Each of a mower's three cutting blades swings on a screw of its own, driven upward into the cutter disc. Design that screw.

Datum: the face of the brass insert in the disc, which is flat out to 7.1 mm across and has an M4 thread 6 mm deep.

1. The blade is 0.61 mm thick with a 6.3 mm hole. It must swing freely while the screw is fully tight.
2. It pulls sideways with 14 N at 2300 rpm, and with more when it hits a stone.
3. Nothing may stand more than 4 mm below the datum, or it would reach past the guard's teeth.
4. The owner undoes it with a 3 mm hexagon key, after months in wet grass.
5. 60,000 a year.

A plain screw would clamp the blade, so this one has a shoulder. It is 6 mm across and 1 mm high, and seats on the insert. The blade keeps 0.39 mm of play in height and 0.3 mm in its hole, however tight the screw is.

Above the shoulder is a shank 6 mm long, the insert's full depth. Its first 1 mm is a relief, 3.1 mm across, which lets the shoulder come down flat; the other 5 mm are M4 thread.

With nothing but friction to hold it, the screw could work loose when the blade hits stones, and a lost screw throws its blade. So the thread carries a dry nylon locking patch, about 3 mm long, with the first turns left clear so that it starts by hand. The 3 mm key still undoes it. Each undoing wears the patch, so every new blade comes with a new screw.

The head is 10 mm across, which overlaps the blade's hole by almost 2 mm all round. It is 2.6 mm high, 3.6 with the shoulder, so it stays above the guard's teeth. Its rim is bevelled, and a 3 mm hexagon socket is sunk 2 mm into it.

I take stainless 304 against rust. At 60,000 a year it is headed from wire and the thread is rolled. Only the relief is turned, before rolling: it is thinner than the thread's blank of about 3.5 mm, so heading can't form it. The patch is fused onto the finished thread.

The model, in CadQuery:

```python
"""Blade screw. z = 0 at the shoulder, which seats on the insert. Drawn head up: in the mower, +z points down."""

import math
import cadquery as cq

PIVOT_D, PIVOT_HIGH, PIVOT_HEAD = 6, 1, (10, 2.6)
INSERT_LONG = 6
RELIEF_D = 3.1
RELIEF_LONG = 1

(head, high), top = PIVOT_HEAD, PIVOT_HIGH + PIVOT_HEAD[1]
# The thread carries a dry nylon locking patch, about 3 long, which is not drawn
screw = (
    cq.Workplane("XZ")
    .polyline([
        (0, -INSERT_LONG),
        (1.5, -INSERT_LONG),
        (2, 0.5 - INSERT_LONG),
        (2, -RELIEF_LONG),
        (RELIEF_D / 2, -RELIEF_LONG),
        (RELIEF_D / 2, 0),
        (PIVOT_D / 2, 0),
        (PIVOT_D / 2, PIVOT_HIGH),
        (head / 2, PIVOT_HIGH),
        (head / 2, top - 1.2),
        (head / 2 - 1.5, top),
        (0, top),
    ])
    .close()
    .revolve(360, (0, 0), (0, 1))
)
socket = (
    cq.Workplane("XY", origin=(0, 0, top))
    .polygon(6, 2 * 1.5 / math.cos(math.pi / 6))
    .extrude(-2)
)

result = screw.cut(socket)
```
